- Closes the battery case under a toy's belly. IEC 62115 applies: opened only with a tool, and the loosened screw must stay with the cover.
- Datum: the middle of the case's front edge, on its rim; the cover lies below.
- **Case:** rim about 66.5 x 25.8 mm. The front wall, 1.2 mm thick, has two windows, 4.3 mm wide, 5.5 mm either side of the middle, from 1.1 to 2.45 above the rim.
- **Screw:** 2 x 10 mm, head 4 x 1.6, necked to 1.4 mm for the first 5.8 mm. Its hole in the case is 60.4 back and 8.1 to the right, and begins 5.7 above the rim.
- **Switch:** body 6.9 mm long and 12.7 wide, 1.3 above the rim, 58.3 back, 0.8 to the left. Its knob, 3 mm long and 4 wide, reaches 2.7 below the rim and moves 4 mm across.
- **Cells:** two AAA, 5.7 either side of the middle, lowest point about 0.5 above the rim.
- **Contact:** a brass plate across the case, 3.6 back, from 0.2 above the rim upward.
- 100,000 a year.

With windows at the front and one screw hole at the rear, the cover can hook in, slide about 1.1 mm forward and close with a single screw. It is an ABS plate, 1.5 mm thick.

- The two hooks are 4 mm wide and 1.1 mm thick. Gaps through the plate lie right under them, so the mould reaches their undersides without a side core.
- The hooks reach about 1 mm into the front wall. Behind them, 1.25 mm is free before the contact, so they can just draw back out of the windows.
- The screw's boss has a lip, 1.2 mm thick with a 1.7 mm hole. The 2 mm thread cuts its way through once, at the factory. After that, the 1.4 mm neck moves freely and the thread can't drop back.
- Above the lip, a 2.3 mm bore takes the loosened thread.
- The knob's window is 5.1 x 9 mm: the knob, its 4 mm of travel, and the cover's own slide.
- Two low ribs end just under the cells and keep them in their cradle.
- The outer edge is rounded by 0.6 mm for small hands.

The part in build123d (millimetres):

```python
"""Battery cover, in the toy's coordinates: the brief's datum lies at (51.8, 0, 23.1). X runs back, Y to the right and Z up."""

import math
from build123d import *

RIB = 1.3
DRAFT = 1.0
CORE_DRAFT = 0.6  # ribs, bosses and bores
PLAY = 0.15  # between moulded faces that slide
CLEAR_D = 2.3
SCREW_HEAD_H = 1.6
BOSS_D = 4.2
WELL_D = 4.7
CAPTIVE_L = 10
CAPTIVE_THREAD = 4.2
CAPTIVE_LIP_D = 1.7
CAPTIVE_LIP = 1.2
CASE_X, CASE_HALF, CASE_Z, CASE_WALL, LID_T = (51.8, 118.5), 13, (23.1, 35.5), 1.2, 1.5
CELL_D = 10.3
CELL_Y = 5.7
CELL_Z = 28.8
SWITCH = (110.1, -0.8)
SWITCH_Z = 24.4
KNOB = (3, 4, 4)
SWITCH_TRAVEL = 4
LID_SCREW = (112.2, 8.1)
HOOK_Y = 5.5
HOOK_W = 4
HOOK_Z = (24.3, 25.4)
LID_SLIDE = 1.3  # what the knob's window allows for; the contact stops the cover at 1.25


def polar(centre, radius, angle):
    return centre[0] + radius * math.cos(math.radians(angle)), centre[1] + radius * math.sin(math.radians(angle))


def heading(a, b):
    return math.degrees(math.atan2(b[1] - a[1], b[0] - a[0]))


def slope(angle):
    return math.tan(math.radians(angle))


LID_SCREW_SEAT = CASE_Z[0] - LID_T + SCREW_HEAD_H
LID_BOSS_TOP = LID_SCREW_SEAT + CAPTIVE_L - CAPTIVE_THREAD - 0.2


def inset(points, by):
    """The polygon with every side moved inward."""
    area = sum(a[0] * b[1] - b[0] * a[1] for a, b in zip(points, points[1:] + points[:1]))
    moved = []
    for a, b, c in zip(points[-1:] + points[:-1], points, points[1:] + points[:1]):
        before, after = heading(a, b), heading(b, c)
        bend = (after - before + 180) % 360 - 180
        moved.append(polar(b, math.copysign(1, area) * by / math.cos(math.radians(bend / 2)), before + bend / 2 + 90))
    return moved


def contour(outline, z=0, by=0):
    """A closed wire at height z. A point starts a straight side, a list of points a curved one."""
    runs = [run if isinstance(run, list) else [run] for run in outline]
    points, edges = [(*p, z) for p in inset([p for run in runs for p in run], by)], []
    points.append(points[0])
    for run in runs:
        span, points = points[: len(run) + 1], points[len(run) :]
        edges.append(Edge.make_spline(span) if len(run) > 1 else Edge.make_line(*span))
    return Wire(edges)


def stack(outline, *levels):
    """A solid through the outline at several levels: (z, inset) each."""
    return Solid.make_loft([contour(outline, z, by) for z, by in levels], ruled=True)


def prism(outline, root, tip, draft=DRAFT, by=0):
    """The outline at root, drawn in toward tip by the draft."""
    return stack(outline, (root, by), (tip, by + abs(tip - root) * slope(draft)))


def rib(x0, y0, x1, y1, root, tip, draft=CORE_DRAFT):
    """A block with these sides at its tip, which thickens toward its root."""
    return prism([(x0, y0), (x1, y0), (x1, y1), (x0, y1)], tip, root, -draft)


def post(at, d, root, tip, draft=CORE_DRAFT):
    """A round post or core pin of diameter d at its tip, which thickens toward its root."""
    plane, long = Plane((*at, tip), x_dir=(1, 0, 0), z_dir=(0, 0, root - tip)), abs(tip - root)
    return Solid.make_cone(d / 2, d / 2 + long * slope(draft), long, plane) if draft else Solid.make_cylinder(d / 2, long, plane)


def hook_gaps():
    return [rib(CASE_X[0] - 1, y - HOOK_W / 2 - 0.3, CASE_X[0] + CASE_WALL + 0.15, y + HOOK_W / 2 + 0.3, CASE_Z[0] - LID_T - 1, HOOK_Z[0], 0) for y in (-HOOK_Y, HOOK_Y)]


(front, rear), top, riser = CASE_X, CASE_Z[0], CASE_X[0] + CASE_WALL + 0.15
with BuildPart() as lid:
    with BuildSketch(Plane.XY.offset(top - LID_T)), Locations(((front + rear) / 2, 0)):
        RectangleRounded(rear - front - 0.2, 2 * CASE_HALF - 0.2, 0.9)
    extrude(amount=LID_T)
    fillet(lid.faces().sort_by(Axis.Z)[0].edges(), 0.6)
    add([rib(front + 0.25, y - HOOK_W / 2, riser + 1, y + HOOK_W / 2, top - 0.5, HOOK_Z[1], 0) for y in (-HOOK_Y, HOOK_Y)])  # hooks
    add(hook_gaps(), mode=Mode.SUBTRACT)
    add([rib(x, -CELL_Y - 2, x + RIB, CELL_Y + 2, top - 0.5, CELL_Z - CELL_D / 2 - 0.15) for x in (68, 90)])  # ribs under the cells
    add([post(LID_SCREW, WELL_D + 2.2, top - 0.5, SWITCH_Z - PLAY), post(LID_SCREW, BOSS_D + 0.2, top, LID_BOSS_TOP)])  # screw boss
    add([post(LID_SCREW, WELL_D, top - LID_T - 1, LID_SCREW_SEAT), post(LID_SCREW, CAPTIVE_LIP_D, top - 1, LID_BOSS_TOP, 0)], mode=Mode.SUBTRACT)
    add(post(LID_SCREW, CLEAR_D, LID_BOSS_TOP + 1, LID_SCREW_SEAT + CAPTIVE_LIP), mode=Mode.SUBTRACT)  # the loosened screw's thread lies here, behind the lip
    with BuildSketch(Plane.XY.offset(top)), Locations((SWITCH[0] - LID_SLIDE / 2, SWITCH[1])):  # window for the switch's knob
        RectangleRounded(KNOB[0] + LID_SLIDE + 0.8, KNOB[1] + SWITCH_TRAVEL + 1, 0.3)
    extrude(amount=-LID_T, mode=Mode.SUBTRACT)

result = lid.part
```
